Two mirrored fingers pull each seedling plug out of its tray. This is the right-hand one, 300 a year.

Measure from the front face of the block that carries it, and from the picker's centre plane. The block's side face is 22 mm off this plane. It takes two M4 screws, 21 and 7 mm behind the front. The picking line runs 26 mm to one side of the block's middle. The rear screw lies 8 mm beyond that middle, the front one 8 mm nearer the line.

At full entry the tray's top is 56 mm ahead, and the tip must be 35 mm into the plug. Cells are 31 mm wide at the top, 18 mm at the bottom, 44 mm deep.

A slider with a 1.6 mm slot, 13.4 mm off the centre plane, runs back from 86 to 52 mm ahead. That must close the finger on the plug, twice a second, in wet compost.

The finger is its own spring, so it is 0.8 mm stainless spring steel 301, laser cut and bent once.

The root lies flat on the block with two 4.5 mm holes. The blade is cranked sideways by 26 mm to the picking line and narrows to a 6 mm rounded tip, 91 mm ahead of the block: 56 mm to the tray and 35 mm into the plug.

A 6 degree bend just ahead of the block brings the free tip to about 13 mm from the centre plane, inside the 15.5 mm half-width of the cell's mouth, so the finger enters open. It has to close on its way in, because 35 mm down the cell is only about 10 mm wide on each side. With the slider forward, its slot matches the blade and leaves it relaxed.

Drawn back to 52 mm, the slot first takes up 0.4 mm of play, then pushes the blade in by about 3.3 mm there and the tip by about twice that, which grips the plug. The stress is near 3 x 190,000 x 3.3 x 0.4 / 52² = 280 MPa, modest for spring steel. The bend radius is 5 mm, so the sheet does not crack.

CAD program (OpenSCAD, mm):

```openscad
// Right claw. The block's front face is at x = 73, with x pointing ahead; the picking line is at y = 0 and the block's middle at y = 26; z = 0 is the block's side face, 22 mm off the picker's centre plane, with z pointing away from that plane.

$fn = 96;
eps = 0.01;

PICKER_REACH = 164;
CLAW_ROOT = 45;
CLAW_BLOCK_L = 28;
CLAW_BLOCK_W = 26;
CLAW_T = 0.8;
CLAW_TOE = 6;
CLAW_CRANK = 26;
CLAW_SCREWS = [[52, CLAW_CRANK + 8], [66, CLAW_CRANK - 8]];
SCREW_D = 4.5;
BEND_R = 5;

w = CLAW_BLOCK_W;
end = CLAW_ROOT + CLAW_BLOCK_L + 1;
middle = CLAW_CRANK + w / 2;
tip = PICKER_REACH - end;

function xy(p) = [p[0], p[1]];
function unit(v) = v / norm(v);

// The points of an arc of radius r that rounds the corner p between a and b.
function corner(a, p, b, r, steps = 16) =
    r == 0 ? [p] :
    let (
        back = unit(a - p),
        ahead = unit(b - p),
        half = acos(back * ahead) / 2,
        centre = p + unit(back + ahead) * r / sin(half),
        start = p + back * r / tan(half) - centre,
        from = atan2(start[1], start[0]),
        turn = sign(back[1] * ahead[0] - back[0] * ahead[1]) * (180 - 2 * half)
    )
    [for (i = [0:steps]) centre + r * [cos(from + turn * i / steps), sin(from + turn * i / steps)]];

// A polygon, anticlockwise, with corners (x, y, radius).
module shape(corners) {
    n = len(corners);
    polygon([
        for (k = [0:n - 1])
            each corner(xy(corners[(k + n - 1) % n]), xy(corners[k]), xy(corners[(k + 1) % n]), corners[k][2])
    ]);
}

module root() {
    difference() {
        translate([CLAW_ROOT, middle - w, 0])
            cube([end - CLAW_ROOT + eps, w, CLAW_T]);
        for (p = CLAW_SCREWS)
            translate([p[0], p[1], -eps])
                cylinder(d = SCREW_D, h = CLAW_T + 2 * eps);
    }
}

module bend() {
    translate([end, middle - w, -BEND_R])
        rotate([-90, -90, 0])
            rotate_extrude(angle = CLAW_TOE, $fn = 360)
                translate([BEND_R, 0])
                    square([CLAW_T, w]);
}

// The blade starts at the bend, with its x across the claw and its y ahead.
module blade() {
    linear_extrude(CLAW_T)
        shape([
            [0, 0, 0],
            [0, -eps, 0],
            [w, -eps, 0],
            [w, 0, 0],
            [middle + 6, 30, 14],
            [middle + 3, tip, 2.5],
            [middle - 3, tip, 2.5],
            [middle - 6, 40, 10]
        ]);
}

union() {
    root();
    bend();
    translate([end, middle, -BEND_R])
        rotate([0, CLAW_TOE, 0])
            translate([0, 0, BEND_R])
                rotate([0, 0, -90])
                    blade();
}
```
